Please design the support that carries cables across the open top of a stacker's drive bay. Each truck has one, so 300 a year.

Take the midpoint between its two fixing threads as datum, on top of the rail that holds them. The threads are M6 at x = +-238. Between x = -224 and 224 the bay is open. Round posts 16 across stand at x = +-236, y = -29 and y = 28.

Three battery leads, 10, 10 and 7 thick, cross side by side on top, with a signal lead of 4 over them, and are tied down. A bundle of motor leads, 20 across, must be held against the support's underside at (-123, 100), running along y. From there it hangs in a free loop that swings as the wheel steers 90 degrees each way. Its clamp takes an M5 screw 19 to the +x side of the bundle. Loads are a few newtons. It is indoors and must come off for service.

Loads are small, so the shape follows the cables and posts. The part is one flat piece of 5 mm S355, laser-cut and zinc-plated, with no bends.

The bar is 500 long and 34 wide. That passes between the posts with 4 clear at the front and 3 at the rear, and still takes the three leads, 27 together, side by side.

A tongue 42 wide reaches back to y = 110, 10 past the clamp's screw. It puts the motor bundle where its loop can swing free of the crossing leads. Where the tongue leaves the bar, the corners have radius 6.

The clamp's M5 thread is cut in the plate, which gives six turns and needs no loose nut over the drive. Two plain 6.6 holes take the M6 screws, so the bar lifts off from above.

The part in CadQuery (millimetres):

```python
"""Cable bar. Bridges the drive: the battery's leads are tied along it, and its tongue holds the motor's lead. The underside lies on z = 0, and the midpoint between the fixing threads, the brief's datum, is at (0, 272, 0)"""

import cadquery as cq

SIDES = (-1, 1)
CLEAR = {3: 3.4, 4: 4.5, 5: 5.5, 6: 6.6, 8: 9, 10: 11, 12: 13.5}  # ISO 273 medium
CLIP_SIZES = {7: (12, 4.36, 278), 12: (13.5, 5.93, 289), 14: (14, 6.48, 292), 20: (19, 7.96, 299)}  # by bore: reach to the screw, the liner's run and arc
REACH = {d: size[0] for d, size in CLIP_SIZES.items()}
CABLE_BAR, CABLE_BAR_SCREWS = (500, 255, 289, 5), [(s * 238, 272) for s in SIDES]  # length, from y, to y, thickness
MOTOR_LEAD_D = 20
LEAD_CLIP = (-123, 372)

(length, front, rear, t), (x, y) = CABLE_BAR, LEAD_CLIP
tongue = [(x + 30, rear), (x + 30, y + 10), (x - 12, y + 10), (x - 12, rear)]

bar = (
    cq.Workplane("XY")
    .polyline([(-length / 2, front), (length / 2, front), (length / 2, rear), *tongue, (-length / 2, rear)])
    .close()
    .extrude(t)
)
bar = bar.edges("|Z").edges("<X or >X").fillet(5)
bar = (
    bar.edges("|Z")
    .edges(cq.selectors.BoxSelector((x - 13, rear - 1, 0), (x + 31, y + 11, t)))
    .fillet(6)
)
bar = (
    bar.faces(">Z")
    .workplane(origin=(0, 0, 0))
    .pushPoints(CABLE_BAR_SCREWS)
    .hole(CLEAR[6])
    .pushPoints([(x + REACH[MOTOR_LEAD_D], y)])
    .hole(5)
)

result = bar
```
